Between a drone's right wing and the round boom under it there is an awkward gap. Fill it with a piece that seats the boom and smooths the air.

Datum: the boom's axis, y aft. The boom is 38 mm across. The wing's underside lies above the axis by about 33 mm at y -106, 25.5 at -72, 21 at -20, 20.5 at 32, 22.5 at 82 and 24.5 at 130, and rises 1° outboard. The wing spans y -120 to 150 here.

Two posts, 9.9 mm thick, rise from the boom at y -72 and 82. Round each, a 22 mm boss with a 13.2 mm bore comes down from the wing's rib and ends 23.5 mm (front) and 21 mm (rear) above the axis. Screws draw the boom up against these bosses. One lift rotor can add 346 N of push at the front one. Connectors need an opening 18 x 52 mm at y 32. Outdoors, 100 a year.

The piece has a round seat below, a wing's curve above and two stepped holes. Sintered nylon makes all of that in one build, and paint seals it.

In plan it is 30 mm wide and runs from y -106 to 135, with a blunt nose and a long taper aft, all within the wing's chord. Below, it is hollowed to 38.2 mm and sits on the boom like a saddle.

The clamping force must go through the bosses and not through the thin wing skin. So the top stays 0.4 mm below the skin, which leaves room for sealant, and 22.8 mm counterbores let the bosses down onto solid floors. These floors are 4.4 mm thick over the boom in front and 1.9 mm behind, loaded only in compression: 346 N on a boss face of 243 mm² is 1.4 MPa, besides the screw's own pull. Holes of 10.3 mm clear the posts. The connector opening goes straight through.

The part in CadQuery (millimetres):

```python
"""Right pylon."""

import math
import cadquery as cq

BOND = 0.2  # glue line round formed skins and printed seats
LIP = 0.09  # half the glue line between an upper and a lower skin
ROOT_AT = (245, -141, 391)
DIHEDRAL, INCIDENCE = 1.0, 3.4
PANEL_SPAN, ROOT_CHORD, TIP_CHORD, TIP_SWEEP = 1455, 285, 195, 129
WING_SLOPE = 0.10  # lower face toward the trailing edge
CREST, EDGE = 0.3, 0.6  # the thickest place as a share of the chord; half the trailing edge
WING_STRAIGHT = 0.62  # the faces are flat behind this share of the chord
BOOM_X = 480
BOOM_Z = 352
BOOM_D = 38
BOOM_SCREWS = {"front": (-72, 23.5), "rear": (82, 21)}  # y, the seat on the pylon above the boom's axis
POST_D = 10
SEAT_D = 22
PLUG_ROOM, PLUG_ROOM_Y = (18, 52, 5), 32  # one half of each pair hangs on its leads, is mated by hand and lies free in this opening

# the wing's place, seen from the boom
WING = (
    cq.Location((ROOT_AT[0] - BOOM_X, ROOT_AT[1], ROOT_AT[2] - BOOM_Z))
    * cq.Location((0, 0, 0), (0, 1, 0), -DIHEDRAL)
    * cq.Location((0, 0, 0), (1, 0, 0), -INCIDENCE)
)


def foil_height(y, chord, slope):
    """One face of an aerofoil: an elliptic nose, a parabola from the crest, and a flat run to the edge."""
    s, crest = y / chord, slope * (1 - (WING_STRAIGHT + CREST) / 2)
    if s < CREST:
        share = crest * math.sqrt(max(1 - (1 - s / CREST) ** 2, 0))
    elif s < WING_STRAIGHT:
        share = crest - slope * (s - CREST) ** 2 / (2 * (WING_STRAIGHT - CREST))
    else:
        share = slope * (1 - s)
    return share * chord + EDGE * min(s / WING_STRAIGHT, 1)


def wing_lead(x):
    return TIP_SWEEP * x / PANEL_SPAN


def wing_chord(x):
    return ROOT_CHORD + (TIP_CHORD - ROOT_CHORD) * x / PANEL_SPAN


def foil(x, inset, top=60):
    """The wing's lower face as a curve across x, inset, closed by straight lines well above the pylon."""
    lead, chord, slope = wing_lead(x), wing_chord(x), WING_SLOPE
    points = [(lead + inset, 0)]
    for k in range(1, 14):
        y = chord * (k / 14) ** 2
        z = foil_height(y, chord, slope)
        rise = (foil_height(y + 0.01, chord, slope) - z) / 0.01
        points.append((lead + y + inset * rise / math.hypot(1, rise), inset / math.hypot(1, rise) - z))
    points.append((lead + chord, inset * math.hypot(1, slope) - foil_height(chord, chord, slope)))
    tangents = [(0, points[1][1]), (chord / 7, slope * chord / 7)]
    return (
        cq.Workplane("YZ", origin=(x, 0, 0))
        .spline(points, tangents=tangents, parameters=list(range(15)), scale=False)
        .lineTo(lead + chord, top)
        .lineTo(lead + inset, top)
        .close()
        .val()
    )


def post(d, z0, z1, x=0.0, y=0.0):
    return cq.Workplane("XY", origin=(x, y, z0)).circle(d / 2).extrude(z1 - z0)


def pad(wide, long, radius, z0, z1, x=0.0, y=0.0):
    return cq.Workplane("XY", origin=(x, y, z0)).rect(wide, long).extrude(z1 - z0).edges("|Z").fillet(radius)


def make_right_pylon():
    pylon = (
        cq.Workplane("XY", origin=(0, 0, 8))
        .polyline([(-4, -106), (4, -106), (15, -84), (15, 95), (3, 135), (-3, 135), (-15, 95), (-15, -84)])
        .close()
        .extrude(30)
    )
    pylon = pylon.edges("|Z").edges("<X or >X").edges("<Y").fillet(30)
    pylon = pylon.edges("|Z").edges("<X or >X").edges(">Y").fillet(60)
    pylon = pylon.edges("|Z").edges("<Y").fillet(3)
    pylon = pylon.edges("|Z").edges(">Y").fillet(2)

    wing = cq.Solid.makeLoft([foil(x, -2 * BOND - LIP) for x in (200, 270)], True)
    boom = cq.Workplane("XZ").circle((BOOM_D + BOND) / 2).extrude(150, both=True)
    pylon = pylon.cut(cq.Workplane(obj=wing.moved(WING))).cut(boom)

    for y, seat in BOOM_SCREWS.values():
        pylon = pylon.cut(post(POST_D + 0.3, 0, 40, 0, y)).cut(post(SEAT_D + 0.8, seat, 40, 0, y))
    return pylon.cut(pad(*PLUG_ROOM, 0, 40, 0, PLUG_ROOM_Y))


result = make_right_pylon()
```
